Lining for the jaws of a robot gripper that holds planed boards.

- It is glued to a flat aluminium plate, 413 × 180 with 5 mm corners, over flush screw heads.
- It must not reach past the plate's edge, where boards would peel it.
- Clamping force: 2,000 N, spread over the stack
- Stacks weigh up to 20 kg and may hang between the jaws by friction alone.
- The boards must come away unmarked.
- Each millimetre of lining takes a millimetre from the jaws' opening.
- Wood dust, some resin and oil
- Two a gripper, so 1,200 a year; worn ones are replaced on site

Friction has to carry the stack. Even at a coefficient of 0.3, two pads under 2,000 N hold 1.2 kN, six times the weight of 20 kg. Over the pad's whole face the pressure is only 0.03 MPa, which is unlikely to print the wood.

NBR stands up to oil and resin. It is cut from 2 mm sheet of a non-marking grade without carbon black, since common black NBR can rub off on planed wood. The sheet bridges the screw heads and costs the opening only 4 mm for the pair.

It doesn't even out steps between boards that lie side by side. With 2,000 N on half its face, or 0.055 MPa, rubber with a modulus of about 4 MPa gives less than 0.03 mm, and the pair less than 0.06 mm. A board that is lower than its neighbour by more than that may be loose and slip out, so the lining as drawn fails such stacks when they hang by friction alone.

For them the solid sheet must give way to closed-cell NBR sponge, also 2 mm thick and without carbon black, that yields by a quarter at about 0.05 MPa. With a step of 0.5 mm between two halves of a stack, the lower half then still bears about 540 N, and friction holds 320 N against its weight of 100 N. The sponge's grip and wear in dust and resin are still to be tried. Until it is fitted, only stacks one board wide may hang; others must be carried flat, resting on the lower jaw, and slowly, since only its own weight holds a loose board there.

The outline is the plate's, drawn in by 1 mm all round: 411 × 178 mm, with 4 mm corners. That margin keeps the rubber's edge behind the metal's when the glue is laid by hand. There are no holes or ribs, so either face can be glued and a spare fits either jaw.

CAD program (CadQuery, mm):

```python
"""Jaw pad."""

import cadquery as cq

PAD_T = 2
JAW_HALF = 90
JAW_ROOT = 395
JAW_TIP = 808

inset = 1
radius = 4

pad = (
    cq.Workplane("XY")
    .center((JAW_ROOT + JAW_TIP) / 2, 0)
    .rect(JAW_TIP - JAW_ROOT - 2 * inset, 2 * (JAW_HALF - inset))
    .extrude(PAD_T)
    .edges("|Z")
    .fillet(radius)
)

result = pad
```
